Close the belly of a survey drone, 120 a year. Datum: its middle, z=0 at the upper shell's rim, x aft. That shell spans x −206 to 129, is 165 wide, and has M3 inserts at (−200,0), (±55,±78) and (124.5,±25); its length may differ from yours by 1 mm. The frame plate, underside z=−27.5, has M3 nuts at (−119,±25) and (62,±47). You come off downward past leg sockets (34 by 26 at (0,±48.8), 46 long, splayed 22°), whips 9 across at (−72,±42) and (76,33), fins 34 by 41 at (−77,0), a 38 mm square payload mount at (0,0) and spacers 6.4 across at (−164,±26) and (−132,±26). Arm sleeves, 32 across, leave at (±107,±74), z=0, 50° from x. A payload plug, 15 across, stands at (60,−32); a 12 mm button fits the tail at z=−17. Leads pass at (−148,0), sound at (−110,0). Let warm air out. Stay above z=−39.5.

At 120 a year, with this many openings and pillars, I sinter the shell in PA12 with a 1.7 mm wall and no tooling. The belly lies at z = −35.

Four solid pads, 10 mm across, rise 7.5 mm to the frame plate, so the belly screws clamp on solid material. The front two run down through the belly's rounding to a flat foot, 10 mm across, at z = −35. The belly rounds upward forward of x = −117, so without the foot a 7 mm washer at x = −119 would bear only on its rear 1.5 mm and gape about 2 mm at its front edge. The seven screws to the upper shell run up bored pillars to seats 4 mm under the rim. Six have bores of 6.5 mm and holes of 3.6 mm. The nose hole is a slot, 3.6 by 5, because the 1 mm difference in length gathers there. Its pocket is 7.5 mm wide, for a washer that spreads the head's load over the slot.

Five lips, 1.5 mm thick, rise 3 mm inside the upper shell with 0.3 mm of play and line up the rims. Every fitting that reaches below the belly has its own clearance opening, so the shell drops straight off once the gimbal, the payload clamp and the legs are removed. Ten slots, 3 by 44 mm, let air and water out.

The part in CadQuery (millimetres):

```python
"""Lower shell."""

import math
import cadquery as cq

ARM_Z = 340  # height of the arms above the floor
ROOT_X, ROOT_Y, ARM_ANGLE = 107, 74, 50
CLEAR = {2: 2.4, 2.5: 2.9, 3: 3.4, 4: 4.5}  # clearance drills
WALL = 1.7
DRAFT = 1
DECK_HALF, DECK_FACE, DECK_NOSE, TAIL_X, TAIL_R = 82.5, -2, -125, 129, 30
BELLY, BELLY_R = -35, 8
SHOULDER_R = 9
KEEL = [  # the underside of the nose: x, half width at the foot and at the shoulder, height, crown
    (-206, 7, 6, 4, 1), (-205, 13, 12, 8, 1), (-203, 20, 18, 13, 1), (-196, 31, 29, 22, 1), (-186, 40, 37, 29, 1),
    (-172, 48, 45, 33, 1), (-147, 56, 53, 33, 1), (-120, 62, 59, 33, 1), (-90, 67, 64, 33, 1)]
SHELL_SCREWS = [(-200, 0), (-55, 78), (-55, -78), (55, 78), (55, -78), (124.5, 25), (124.5, -25)]
PILLAR_D, PILLAR_BORE, PILLAR_FLOOR = 10, 6.5, 4
SHELL_HOLE, SHELL_SLOT, SHELL_SLOT_BORE = 3.6, 1.4, 7.5  # ISO 273 coarse; the nose screw's slot, centre to centre, and the width of its washer's pocket
LIP_X, LIP_LENGTH, LIP_T, LIP_RISE, PRINT_GAP = 32, 26, 1.5, 3, 0.3
VENT_X, VENT_PITCH, VENT_SIZE = 42, 6, (3, 44)
SEAM = 0.8
PLATE_T = 2
LOWER_T = 2.5
FRAME_LOW = -25
FRAME_UNDER = FRAME_LOW - LOWER_T
NOSE_POSTS = [(x, y) for x in (-164, -132) for y in (26, -26)]
BELLY_SCREWS = [(x, s * y) for x, y in ((-119, 25), (62, 47)) for s in (1, -1)]
PAYLOAD_SQUARE = 30
BUTTON_Z = -17
BUTTON_D = 12
PAYLOAD_SOCKET_AT = (60, -32)
PAYLOAD_PLUG_HOLE = 17
BUZZER_AT = (-110, 0)
SOUND_HOLE = 8
ANTENNAS = [(-72, 42), (76, 33), (-72, -42)]
GROMMET_AT = (-148, 0)
WHIP_HOLE = 11
FORK_FACE = -10
SLEEVE_D = 32
SKID_Y = 170
PAD_D = 25
LEG_SPLAY = 22
LEG_DROP = ARM_Z + FRAME_UNDER - PAD_D / 2
LEG_Y = SKID_Y - LEG_DROP * math.tan(math.radians(LEG_SPLAY))
LEG_HEAD = (34, 26, 12)
LEG_SOCKET_D = 25
LEG_SOCKET_L = 46
VIDEO_AT = (-77, 0)
COOLER = (34, 56, 3)
FINS = 7
FIN_PITCH = 6.5
BRACKET_DROP, KEY_HOLE = 12, 7.5
BRACKET_Z = FRAME_UNDER - BRACKET_DROP - PLATE_T
COS, SIN = math.cos(math.radians(ARM_ANGLE)), math.sin(math.radians(ARM_ANGLE))
CORNERS = [(-1, 1), (-1, -1), (1, -1), (1, 1)]  # front right, front left, rear left, rear right


def on_root(u, v):
    """A point of the rear right arm in the body's plan."""
    return ROOT_X + u * COS - v * SIN, ROOT_Y + u * SIN + v * COS


def both_sides(half):
    return [*half, *[(x, -y) for x, y in reversed(half)]]


def even(rows, count):
    """Rows at even steps, on curves that pass through the given ones and never overshoot them."""
    steps = [math.hypot(b[0] - a[0], max(abs(v - u) for u, v in zip(a[1:], b[1:]))) for a, b in zip(rows, rows[1:])]
    rates = [[(v - u) / h for u, v in zip(a, b)] for a, b, h in zip(rows, rows[1:], steps)]
    slopes = [rates[0], *([2 * p * q / (p + q) if p * q > 0 else 0 for p, q in zip(a, b)] for a, b in zip(rates, rates[1:])), rates[-1]]
    out = []
    for i in range(count):
        s, k = i * sum(steps) / (count - 1), 0
        while k < len(steps) - 1 and s > steps[k]:
            s, k = s - steps[k], k + 1
        t, h = s / steps[k], steps[k]
        out.append([(1 + 2 * t) * (1 - t) ** 2 * a + t * (1 - t) ** 2 * h * p + t * t * (3 - 2 * t) * b + t * t * (t - 1) * h * q
                    for a, b, p, q in zip(rows[k], rows[k + 1], slopes[k], slopes[k + 1])])
    return out


def hull_section(x, foot, shoulder, height, crown, wall):
    """Leaning sides, round shoulders and a crowned underside; it runs on past the parting, where the shell is cut off."""
    corner, past = cq.Vector(0, shoulder, height - crown), 3 + wall
    base = cq.Vector(0, foot + (foot - shoulder) * past / (corner.z + past), -past)
    radius = 1 / math.hypot(1 / (SHOULDER_R - wall / 2), 1 / (0.6 * corner.z))
    share = radius / shoulder
    apex = cq.Vector(0, 0, (2 * height - (1 - share) * corner.z) / (1 + share))
    low, high = corner + (base - corner).normalized() * radius, corner + (apex - corner) * share
    lean = math.tan(math.radians(DRAFT)) * max(x / KEEL[0][0], 0)  # draft on the nose's tip

    def right(p):
        return cq.Vector(x + lean * p.z, p.y, -p.z)

    def left(p):
        return cq.Vector(x + lean * p.z, -p.y, -p.z)

    return cq.Wire.assembleEdges([
        cq.Edge.makeLine(right(base), right(low)),
        cq.Edge.makeBezier([right(low), right(corner), right(high)]),
        cq.Edge.makeBezier([right(high), right(apex), left(high)]),
        cq.Edge.makeBezier([left(high), left(corner), left(low)]),
        cq.Edge.makeLine(left(low), left(base)),
        cq.Edge.makeLine(left(base), right(base)),
    ])


def hull(wall=0):
    """The keel; with a wall, the room inside it."""
    rows, count = KEEL, 22
    if wall:
        fine, first, last = even(rows, 3000), rows[0][0] + wall, rows[-1][0] - wall

        def inset(x, k):
            return min(r[k] - math.sqrt(max(wall ** 2 - (r[0] - x) ** 2, 0)) for r in fine if abs(r[0] - x) <= wall + 1e-6)

        stations = [(r[0] + wall * (k < 4) - wall * (k > len(rows) - 3), r[4]) for k, r in enumerate(rows)]
        rows = [(x, *(inset(x, k) for k in (1, 2, 3)), crown) for x, crown in stations if first <= x <= last]
    return cq.Solid.makeLoft([hull_section(*row, wall) for row in even(rows, count)])


def deck(wall=0):
    """The eight-sided tub, whose corner faces are square to the arms."""
    px, py = on_root(DECK_FACE - wall, 0)

    def face_x(y):
        return px - (y - py) * SIN / COS

    def face_y(x):
        return py - (x - px) * COS / SIN

    half, nose, tail = DECK_HALF - wall, DECK_NOSE + wall, TAIL_X - wall
    plan = both_sides([(nose, face_y(-nose)), (-face_x(half), half), (face_x(half), half), (tail, face_y(tail))])
    return (
        cq.Workplane("XY", origin=(0, 0, 6 + wall))
        .polyline(plan).close().extrude(BELLY - 6)
        .edges("|Z and >X").fillet(TAIL_R - wall)
        .faces("<Z").edges().fillet(BELLY_R - wall)
    )


seat, (nose, *others) = FRAME_UNDER, SHELL_SCREWS

# the bosses that stand in the room
inside = (
    cq.Workplane("XY", origin=(0, 0, BELLY))
    .pushPoints(others).circle(PILLAR_D / 2 + 0.5).extrude(50)
    .pushPoints([nose]).slot2D(SHELL_SLOT + PILLAR_D + 1, PILLAR_D + 1).extrude(50)
    .pushPoints(BELLY_SCREWS).circle(PILLAR_D / 2).extrude(seat - BELLY)
)
room = deck(WALL).union(hull(WALL)).cut(inside)

# a half shell, open at the parting and round the arm roots
above = cq.Workplane("XY").box(500, 300, 50, centered=(True, True, False))
shell = deck().union(hull()).cut(room).cut(above)
for sx, sy in CORNERS:
    root = cq.Plane(origin=(sx * ROOT_X, sy * ROOT_Y, 0), xDir=(0, 0, -1), normal=(sx * COS, sy * SIN, 0))
    shell = shell.cut(
        cq.Workplane(root).workplane(offset=FORK_FACE).circle(SLEEVE_D / 2 + SEAM).extrude(-2 * FORK_FACE)
    )

# the front pads' flat feet, where the belly rounds upward
shell = shell.union(
    cq.Workplane("XY", origin=(0, 0, BELLY)).pushPoints(BELLY_SCREWS[:2]).circle(PILLAR_D / 2).extrude(seat - BELLY)
)

# lips that line up the upper shell
for way, inner, along in (*[(way, DECK_HALF, s * LIP_X) for way in (90, -90) for s in (1, -1)], (0, TAIL_X, 0)):
    face = inner - WALL - PRINT_GAP
    lip = [(face - LIP_T, LIP_RISE), (face - 0.6, LIP_RISE), (face, LIP_RISE - 0.6), (face, -PRINT_GAP), (face + 1, -PRINT_GAP), (face + 1, -6), (face - LIP_T, -4)]
    shell = shell.union(
        cq.Workplane("XZ").workplane(offset=along)
        .polyline(lip).close().extrude(LIP_LENGTH / 2, both=True)
        .rotate((0, 0, 0), (0, 0, 1), way)
    )

# button
shell = shell.cut(
    cq.Workplane("YZ", origin=(TAIL_X, 0, BUTTON_Z)).circle(BUTTON_D / 2 + 0.2).extrude(-(WALL + 1))
)

# screw pillars' bores and screw holes
shell = (
    shell.copyWorkplane(cq.Workplane("XY", origin=(0, 0, -PILLAR_FLOOR)))
    .pushPoints(others).circle(PILLAR_BORE / 2).cutBlind(-40)
    .pushPoints([nose]).slot2D(SHELL_SLOT + SHELL_SLOT_BORE, SHELL_SLOT_BORE).cutBlind(-40)
    .copyWorkplane(cq.Workplane("XY", origin=(0, 0, BRACKET_Z)))
    .pushPoints(others).circle(SHELL_HOLE / 2).cutBlind(50)
    # the two shells shrink differently along their length
    .pushPoints([nose]).slot2D(SHELL_SLOT + SHELL_HOLE, SHELL_HOLE).cutBlind(50)
    .pushPoints(BELLY_SCREWS).circle(CLEAR[3] / 2).cutBlind(50)
)

# openings in the belly
depth = seat - BRACKET_Z
socket_y = LEG_Y + LEG_SOCKET_L * math.sin(math.radians(LEG_SPLAY)) - 1
leg_heads = (  # the shell comes off over the leg sockets
    cq.Workplane("XY", origin=(0, 0, BRACKET_Z))
    .pushPoints([(0, LEG_Y + 1.5), (0, -LEG_Y - 1.5)])
    .rect(LEG_HEAD[0] + 2, LEG_HEAD[1] + 9).extrude(depth)
    .edges("|Z").fillet(3)
)
payload = (
    cq.Workplane("XY", origin=(0, 0, BRACKET_Z))
    .rect(PAYLOAD_SQUARE + 10, PAYLOAD_SQUARE + 10).extrude(depth)
    .edges("|Z").fillet(5)
)
cooler = (  # the heat sink's fins stand out here
    cq.Workplane("XY", origin=(*VIDEO_AT, BRACKET_Z))
    .rect(COOLER[0] + 2, FINS * FIN_PITCH - 1).extrude(depth)
    .edges("|Z").fillet(1.5)
)
vents = [(x + i * VENT_PITCH, 0) for x in (VENT_X, -VENT_X) for i in range(-2, 3)]
shell = (
    shell.cut(leg_heads).cut(payload).cut(cooler)
    .copyWorkplane(cq.Workplane("XY", origin=(0, 0, BRACKET_Z)))
    .pushPoints([(0, socket_y), (0, -socket_y)]).circle(LEG_SOCKET_D / 2 + 1).cutBlind(depth)
    .pushPoints(vents).slot2D(VENT_SIZE[1], VENT_SIZE[0], 90).cutBlind(depth)
    .pushPoints([PAYLOAD_SOCKET_AT]).circle(PAYLOAD_PLUG_HOLE / 2).cutBlind(depth)
    .pushPoints([BUZZER_AT]).circle(SOUND_HOLE / 2).cutBlind(depth)
    # the gimbal's spacers pass free
    .pushPoints(NOSE_POSTS).circle(KEY_HOLE / 2).cutBlind(depth)
    # and over the antennas
    .pushPoints(ANTENNAS).circle(WHIP_HOLE / 2).cutBlind(depth)
    .pushPoints([GROMMET_AT]).circle(5).cutBlind(depth)
)

result = shell
```
